Six suction-cup blocks of a carton gripper hang from this part. From its middle they sit at 0 and ±128 mm lengthwise and ±95 mm across. Each is 115 × 60 mm, is held by two M6 screws 20 mm either side of its middle, across, and has a 16 mm round air fitting that stands up through the part. The part itself lies under two frame rails, 40 mm wide and centred at ±190 mm across, and is held by M8 screws at ±160 mm along them. The cups may lift 90 kg; double it for acceleration. The gripper rides at the end of a long arm, so mass is dear. 200 are built a year.

All the interfaces lie in one plane, so a flat plate does the job. It is laser-cut from 10 mm 6061-T6, 380 × 420 mm, then drilled in a jig.

Three windows take out what carries nothing and save about 1.8 kg. What remains is two 68 mm strips over the blocks, 43 mm strips under the rails, and 25 mm bars across both ends. The corners inside have a radius of 15 mm.

The end bars are the weak place, as they bring the load from the inner strips to the rails. Each joint passes about 450 N over 75 mm. That is at most 34 N m and 81 MPa, a third of the yield.

The fittings get 16.4 mm holes, which leave 0.2 mm all round. The M6 screws have 0.3 mm in their 6.6 mm holes, so as drawn a block can bear on its air fitting before the screws set its place. Drill the fittings' holes 17 mm before the plate is made: with 0.5 mm all round they pass freely, and the screws set the place.

The model, in build123d:

```python
"""Cup plate."""

import math
from collections import namedtuple
from build123d import *

STOCK = 4
PITCH = {3: 0.5, 4: 0.7, 5: 0.8, 6: 1, 8: 1.25, 10: 1.5, 12: 1.75, 16: 2, 20: 2.5}
TAP_DRILL = {3: 2.5, 4: 3.3, 5: 4.2, 6: 5, 8: 6.8, 10: 8.5, 12: 10.2, 16: 14, 20: 17.5}
CLEARANCE = {3: 3.4, 4: 4.5, 5: 5.5, 6: 6.6, 8: 9, 10: 11, 12: 13.5, 16: 17.5, 20: 22}
DRILL_POINT = 118
LEAD_IN = 0.8
RING_ROOM = 3.75
CUP_PLATE_L = 380
CUP_PLATE_T = 10
CUP_PLATE_WINDOWS = [(0, 330, 122), (-148, 330, 38), (148, 330, 38)]  # y, length and width
PROFILE_W = 40
FRAME_Y = 190
TIE_X = 160
CUP_PITCH = 128
CUP_Y = 95
MOUNT_SCREWS = [(0, -20), (0, 20)]
CUP_FITTING = (16, 22)
Z = Vector(0, 0, 1)


def level(z):
    return Plane.XY.offset(z)


def corners_of(w, h, r=None, at=(0, 0)):
    return [(at[0] + i * w / 2, at[1] + j * h / 2, *([] if r is None else [r])) for i, j in ((-1, -1), (1, -1), (1, 1), (-1, 1))]


def outline(corners, plane=Plane.XY):
    """A sketch of straight lines through corners (u, v) or (u, v, radius)."""
    points, runs = [Vector(*c[:2]) for c in corners], []
    for k, corner in enumerate(corners):
        p, radius = points[k], corner[2] if len(corner) > 2 else 0
        back, on = (points[k - 1] - p).normalized(), (points[(k + 1) % len(points)] - p).normalized()
        half = math.radians(back.get_angle(on)) / 2
        runs.append([p + back * radius / math.tan(half), p + (back + on).normalized() * (radius / math.sin(half) - radius), p + on * radius / math.tan(half)] if radius else [p])
    edges = []
    for run, following in zip(runs, runs[1:] + runs[:1]):
        edges += [Edge.make_three_point_arc(*run)] if len(run) == 3 else []
        edges.append(Edge.make_line(run[-1], following[0]))
    face = Face(Wire(edges))
    return plane * (face if face.normal_at().Z > 0 else -face)


def turned(profile, plane=Plane.XY):
    """A profile of (radius, height) or (radius, height, fillet), revolved about a plane's normal."""
    with BuildPart() as part:
        revolve(outline(profile, Plane(plane.origin, x_dir=plane.x_dir, z_dir=-plane.y_dir)), Axis(plane.origin, plane.z_dir))
    return part.part


def rod(d, z0, z1, plane=Plane.XY, bore=0):
    return turned([(bore / 2, z0), (d / 2, z0), (d / 2, z1), (bore / 2, z1)], plane)


Cut = namedtuple("Cut", "kind plane size depth points cored above beside", defaults=(0, ((0, 0),), 0, 0, 0))
FITS = ("bore", "seat", "ear")


def cutter(cut):
    """The room that one machined feature leaves, about its own origin."""
    if isinstance(cut.size, tuple):
        return Solid.extrude(outline(corners_of(*cut.size)), Z * (STOCK + 1))
    r, slope = cut.size / 2, math.tan(math.radians(90 - DRILL_POINT / 2))
    if cut.kind == "face":
        return rod(cut.size, 0, cut.above or STOCK + 1)
    if cut.kind == "tap":
        core, end = TAP_DRILL[cut.size] / 2, cut.depth + 3 * PITCH[cut.size]
        return turned([(0, 0), (r, 0), (r, -cut.depth), (core, -cut.depth), (core, -end), (0, -end - core * slope)])
    if cut.kind in ("drill", "ream"):
        return turned([(0, cut.above), (r, cut.above), (r, -cut.depth), (0, -cut.depth - r * slope)])
    if cut.kind == "groove":
        return rod(cut.size + 2 * RING_ROOM, -cut.depth, 0, bore=cut.size)
    if cut.kind in FITS:
        return turned([(0, 0), (r + LEAD_IN, 0), (r, -LEAD_IN), (r, -cut.depth), (0, -cut.depth)])
    return rod(cut.size, -cut.depth, cut.above)


def machine(cuts):
    """Cuts the machined features out of the part that is being built."""
    for cut in cuts:
        tool = cutter(cut)
        add([cut.plane.location * Pos(*point) * tool for point in cut.points], mode=Mode.SUBTRACT, clean=False)


Flat = namedtuple("Flat", "thickness corners holes windows cuts", defaults=((), (), ()))
TIE_SCREWS = corners_of(2 * TIE_X, 2 * FRAME_Y)
CUPS = [(k * CUP_PITCH, y) for y in (-CUP_Y, CUP_Y) for k in (-1, 0, 1)]
MOUNT_BOLTS = [(x + dx, y + dy) for x, y in CUPS for dx, dy in MOUNT_SCREWS]
FRAME_HALF = FRAME_Y + PROFILE_W / 2
CUP_PLATE_FLAT = Flat(CUP_PLATE_T, corners_of(CUP_PLATE_L, 2 * FRAME_HALF, 12), (), [corners_of(length, w, 15, (0, y)) for y, length, w in CUP_PLATE_WINDOWS],
                      [Cut("drill", level(CUP_PLATE_T), d, CUP_PLATE_T + 1, points) for d, points in ((CLEARANCE[8], TIE_SCREWS), (CLEARANCE[6], MOUNT_BOLTS), (CUP_FITTING[0] + 0.4, CUPS))])
flat = CUP_PLATE_FLAT

with BuildPart() as part:
    with BuildSketch():
        add(outline(flat.corners)) if isinstance(flat.corners, list) else Circle(flat.corners / 2)
        for d, points in flat.holes:
            with Locations(*points):
                Circle(d / 2, mode=Mode.SUBTRACT)
        for window in flat.windows:
            add(outline(window), mode=Mode.SUBTRACT)
    extrude(amount=flat.thickness)
    machine(flat.cuts)

result = part.part
```
